Oil has to get from the bottle's floor to a hand pump's inlet. Take zero at the shoulder inside the pump's lower socket, and measure downward.

The PP socket is 8.58 mm across at the shoulder and 8.82 at 14 mm, with a small inner ring of 8.62 just above that depth. Below, it opens to 9.3 mm and more, and it ends at 18 mm. The opening in the shoulder is 8 mm. The joint is pushed together by machine, must not leak air and must not drop off.

Bottle floors lie 50 to 90 mm below the shoulder, so users shorten this part with scissors. The floor must not block it. Thick gear oil and cleaners pass through. 500,000 a year.

Users cut it and the socket squeezes it, so it should be soft: LDPE, extruded and sawn to length. A 9 mm outside is 0.2 to 0.4 mm tight over the socket's 14 mm, and the ring bites into it. The 1 mm wall leaves a 7 mm bore, 38 mm² for thick oil.

It is 116 mm long on its axis, so the deepest bottle leaves over 25 mm to trim. The top is square and sits against the shoulder. The foot is cut at 20°, which makes one side 3.3 mm longer than the other, so a flat floor can't close it. A user who trims the tube has to repeat the slant, and the instructions must say so.

The part in OpenSCAD (millimetres):

```openscad
/*
Dip tube. Its top, which meets the socket's shoulder, is at z = 0, and it hangs down to negative z.

socket_z (the shoulder) and tube_end_z are heights above the rim of the pump's screw cap; only their difference, the length, counts here.
*/

$fn = 96;

socket_z = -141;
tube_d = 9;
tube_wall = 1;
tube_end_z = -257;
tube_slant = 20;
tube_l = socket_z - tube_end_z;

slant_rise = tube_d * tan(tube_slant);

// everything below the slanted end
module slant_cut() {
    rotate([90, 0, 0])
        linear_extrude(height = 2 * tube_d, center = true)
            polygon([
                [-tube_d, -tube_l - slant_rise],
                [tube_d, -tube_l + slant_rise],
                [tube_d, -tube_l - 2 * tube_d],
                [-tube_d, -tube_l - 2 * tube_d],
            ]);
}

module tube() {
    difference() {
        translate([0, 0, -tube_l - tube_d])
            linear_extrude(height = tube_l + tube_d)
                difference() {
                    circle(d = tube_d);
                    circle(r = tube_d / 2 - tube_wall);
                }
        slant_cut();
    }
}

tube();
```
